The work table of a coating machine is a 15 mm steel plate, screwed down on a welded and painted tube frame. This piece gives one table screw its seat and thread.

- Below: a square steel tube, 60 x 60 mm with 5 mm wall. Its corners are rounded R10, so the flat on top is 40 mm wide. The piece sits centred on it.
- Above: the table's underside, 13 mm over the tube. About 1 mm of that is kept for a peelable shim, 36 mm across.
- Screw: M10 x 25 countersunk, flush with the table's top, on the piece's centre.
- Load: eight pieces share 250 kg and a sideways jolt of 1070 N.
- The frame isn't milled after welding, but its holes are drilled and tapped then.
- 2400 a year.

The tube's wall alone would give an M10 screw only 5 mm of thread, half its diameter. A block on top solves that. With 1 mm left for the shim, it can be 12 mm thick. The screw passes 15 mm of table and 1 mm of shim, so 9 mm of it is in the thread, and 3 mm stays free below its end.

I make the block 40 mm wide, to match the tube's flat and carry the whole 36 mm shim. At 60 mm long it has room for a weld along both sides. The jolt is only 1070/8 = 134 N for each.

It is S235, like the frame, so that it welds easily. A length of 40 x 12 flat bar is sawn every 60 mm and welded on. Only then is the hole drilled and tapped right through, from a jig with the table's hole pattern, because a countersunk head can't shift to meet a thread that welding has moved sideways. The drill and the tap run out through the tube's wall. The top needs no milling, because the shim takes up what welding moves in height.

The model, in build123d:

```python
"""Deck pad."""

from build123d import *

UP = (0, 0, 1)
BACK = (0, 1, 0)
RIGHT = (1, 0, 0)
CENTRE = [(0, 0)]
DECK_PAD = (60, 40, 12)


def spots(way, level, points):
    """Places on the face that looks along way; points are (x, y), (x, z) or (y, z), whichever lie in that face."""
    axis = [abs(c) for c in way].index(1)
    return [Plane(origin=(*p[:axis], level, *p[axis:]), x_dir=BACK if axis == 0 else RIGHT, z_dir=way).location for p in points]


def slab(x, y, z, mode=Mode.ADD):
    """A box between two values of each coordinate."""
    with Locations((min(x), min(y), min(z))):
        Box(abs(x[1] - x[0]), abs(y[1] - y[0]), abs(z[1] - z[0]), align=Align.MIN, mode=mode)


def span(size, about=0):
    return about - size / 2, about + size / 2


def drill(places, d, depth):
    with Locations(*places):
        Cylinder(d / 2, depth, align=(Align.CENTER, Align.CENTER, Align.MAX), mode=Mode.SUBTRACT)


with BuildPart() as pad:
    slab(span(DECK_PAD[0]), span(DECK_PAD[1]), (0, DECK_PAD[2]))
    drill(spots(UP, DECK_PAD[2], CENTRE), 10, DECK_PAD[2])

result = pad.part
```
